This rod turns the rotation of a steel M2 x 0.4 screw into a 10.6 mm stroke that pulls a robot finger with up to 273 N. With the rod home and its near end at 0, resting on a shim, the screw's thread runs from 0.5 to 16.7 mm; the housing's bore is 7 mm to 16.1, 6.8 mm to 16.6 and 6 mm to 18.6 mm, and in most places a 6 mm bush follows from 19.6 to 24.1 mm. A parallel key 2 x 2 x 6 mm must stop rotation in a housing slot 2.1 mm wide, from 0.45 to 17.75 mm. At 21.4 mm sits the shoulder of an eye with a spigot 2.95 x 4.4 mm, crossed 2.7 mm below the shoulder by a 1.5 x 5 mm spring pin; one eye in six is set a quarter turn round. The yearly need is 12,000.

The rod is nut, slide and end stop in one, so I turn it from free-cutting brass, which runs well on a steel screw. About the first 6 mm are tapped M2; beyond that a 2.8 mm bore clears the screw.

A head 6.95 mm across and 6 mm long guides the rod in the 7 mm bore. It meets the shim at one end of the stroke and the bore's step at the other, on about 6 mm², or 45 MPa at 273 N. The key therefore never takes a stop. Its pocket is 1.2 mm deep in the head.

The 5.95 mm shank ends at 21.4 mm. Two crossed pin holes let the same rod take the eye in either position. Flats 5.5 mm apart lie at the ends of one hole only, from 17.3 to 19.9 mm, so a round land 1.5 mm long, chamfer included, remains above them to run in the bush.

The model, in CadQuery:

```python
"""Push rod."""

import cadquery as cq

PLAY = 0.1  # beside a moving face
LEAD_IN = 0.3
LEAD_D = 2
ROD_D = 5.95
ROD_L = 21.4
NUT_L = 6.5
HEAD_D, HEAD_BORE, HEAD_L, HEAD_NOSE = 6.95, 7, 6, 0.5  # the rod's head ends the stroke: on the shim, and on the step of its bore
ROD_FLATS, ROD_FLAT_Z = 5.5, (17.3, 19.9)  # the round land above them stays in the guide bush when a finger is closed
ROD_PIN, ROD_PIN_DROP = (1.5, 5), 2.7  # spring pin, ISO 8752, which holds the eye and clocks it
KEY_W, KEY_L, KEY_DEPTH, KEY_Z = 2, 6, 1.2, 0.8  # parallel key, DIN 6885 A, which keeps the rod from turning
EYE_SPIGOT = (3, 4.4)
KEY_X = HEAD_D / 2 - KEY_DEPTH


def spun(points):
    """A round piece, from the (diameter, z) of its half section."""
    return cq.Workplane("XZ").polyline([(d / 2, z) for d, z in points]).close().revolve(360, (0, 0, 0), (0, 1, 0))


def drilled(d, depth, sink=0):
    """What a drill or reamer takes away from the top of the rod."""
    mouth = [(sink, ROD_L), (d, ROD_L - (sink - d) / 2)] if sink else [(d, ROD_L)]
    return spun([(0, ROD_L), *mouth, (d, ROD_L - depth), (0, ROD_L - depth - 0.6 * d / 2)])


PUSH_ROD = [
    (HEAD_D - 2 * LEAD_IN, 0), (HEAD_D, LEAD_IN), (HEAD_D, HEAD_L - HEAD_NOSE - LEAD_IN), (HEAD_BORE - 0.3, HEAD_L - HEAD_NOSE - PLAY), (HEAD_BORE - 0.3, HEAD_L),
    (ROD_D, HEAD_L), (ROD_D, ROD_L - LEAD_IN), (ROD_D - 2 * LEAD_IN, ROD_L),
]

rod = (
    spun([(0, 0), *PUSH_ROD, (0, ROD_L)])
    .cut(drilled(2.8, ROD_L - NUT_L))
    .cut(drilled(EYE_SPIGOT[0], EYE_SPIGOT[1] + 0.6, EYE_SPIGOT[0] + 0.4))
    .cut(cq.Workplane("XY").circle(LEAD_D / 2).extrude(NUT_L + 1))
)

for across in ("XZ", "YZ"):  # the second sets the eye a quarter turn round
    pin_bore = cq.Workplane(across, origin=(0, 0, ROD_L - ROD_PIN_DROP)).circle(ROD_PIN[0] / 2).extrude(ROD_D, both=True)
    rod = rod.cut(pin_bore)

keyway = cq.Workplane("YZ", origin=(-KEY_X, 0, KEY_Z + KEY_L / 2)).slot2D(KEY_L, KEY_W, 90).extrude(-KEY_W)
rod = rod.cut(keyway)

flats = (  # flats at the ends of the pin
    cq.Workplane("XY", origin=(0, 0, ROD_FLAT_Z[0]))
    .pushPoints([(0, side * (ROD_FLATS / 2 + 1)) for side in (1, -1)])
    .rect(ROD_D, 2)
    .extrude(ROD_FLAT_Z[1] - ROD_FLAT_Z[0])
)
rod = rod.cut(flats)

result = rod
```
